- Carries the flag in the right hand of a road-warning figure.
- Datum: the wrist point on the arm's centre line. The flag's part of the staff rises from there at 27 degrees to that line.
- Arm side: a socket, bore 10.2 mm and 42 mm deep, its mouth 18 mm before the wrist. An M4 screw crosses it 22 mm inside the mouth, in the plane of the bend.
- Flag: 360 mm along the staff and 316 mm wide, on a sewn sleeve that starts 25 mm beyond the wrist. An end stop, bought to suit the staff, follows it.
- Wind up to 20 m/s: 33 N on the flag.
- In a hard sideways knock the staff should give way before the arm, which stands 46 N m at its root.
- Rain and sun. 400 a year, and spares.

The staff is the part meant to be bent and replaced, so it is one piece of stock tube with one bend and one hole. Aluminium 5052-H32 doesn't rust and bends cold without cracking.

The socket sets 10 mm outside; the knock sets the wall, 1 mm. At the socket's mouth the wind's 33 N acts 223 mm away: 7.4 N m over 58 mm³ is 127 MPa, four fifths of the least yield, 160 MPa. In a knock the tube starts to yield at some 23 N on its tip, and folds at about 39 N: a plastic modulus of 81 mm³ at the usual yield of 193 MPa bears 15.7 N m at the mouth. That puts about 34 N m on the arm's root, which stands 46 N m, and 41 N m even if the tube reaches 230 MPa, so the staff gives way first. This holds for a knock on the tip; one that lands within some 240 mm of the wrist can still bend the arm first.

A 2 mm wall would fold only at about 63 N on the tip. That would put about 55 N m on the arm's root, 9 N m more than it stands, and wouldn't spare the arm. The end stop's designer is asked for one that fits the 8 mm bore.

The bend has a radius of 40 mm on the centre line, four diameters, so the tube stays round. It ends 10 mm beyond the wrist, before the flag's sleeve begins. The tail goes 40 mm into the socket, and a 4.2 mm cross hole takes the screw, which also keeps the bend pointing up. From the wrist the staff runs 387 mm, 2 mm past the flag.

CAD program (CadQuery, mm):

```python
"""Right staff."""

import math
import cadquery as cq

ROD_L = 500
WRIST = 518
WRIST_SCREW = 22
STAFF_D, STAFF_WALL, STAFF_L, STAFF_IN, STAFF_BEND_R = 10, 1, 387, 40, 40  # its length counts from the wrist; a thicker wall would outlast the arm in a knock
STAFF_KINK = {-1: 27, 1: 14}


def sin(angle):
    return math.sin(math.radians(angle))


def cos(angle):
    return math.cos(math.radians(angle))


STAFF_TAIL = WRIST - ROD_L + STAFF_IN

kink = STAFF_KINK[-1]
bend = STAFF_BEND_R * math.tan(math.radians(kink / 2))  # from the corner to either end of the bend

path = (
    cq.Workplane("XZ")
    .moveTo(0, -STAFF_TAIL)
    .lineTo(0, -bend)
    .tangentArcPoint((bend * sin(kink), bend * cos(kink)), relative=False)
    .lineTo(STAFF_L * sin(kink), STAFF_L * cos(kink))
)

screw_hole = (
    cq.Workplane("YZ", origin=(0, 0, ROD_L - WRIST_SCREW - WRIST))
    .circle(4.2 / 2)
    .extrude(STAFF_D, both=True)
)

result = (
    cq.Workplane("XY", origin=(0, 0, -STAFF_TAIL))
    .circle(STAFF_D / 2)
    .circle(STAFF_D / 2 - STAFF_WALL)
    .sweep(path)
    .cut(screw_hole)
)
```
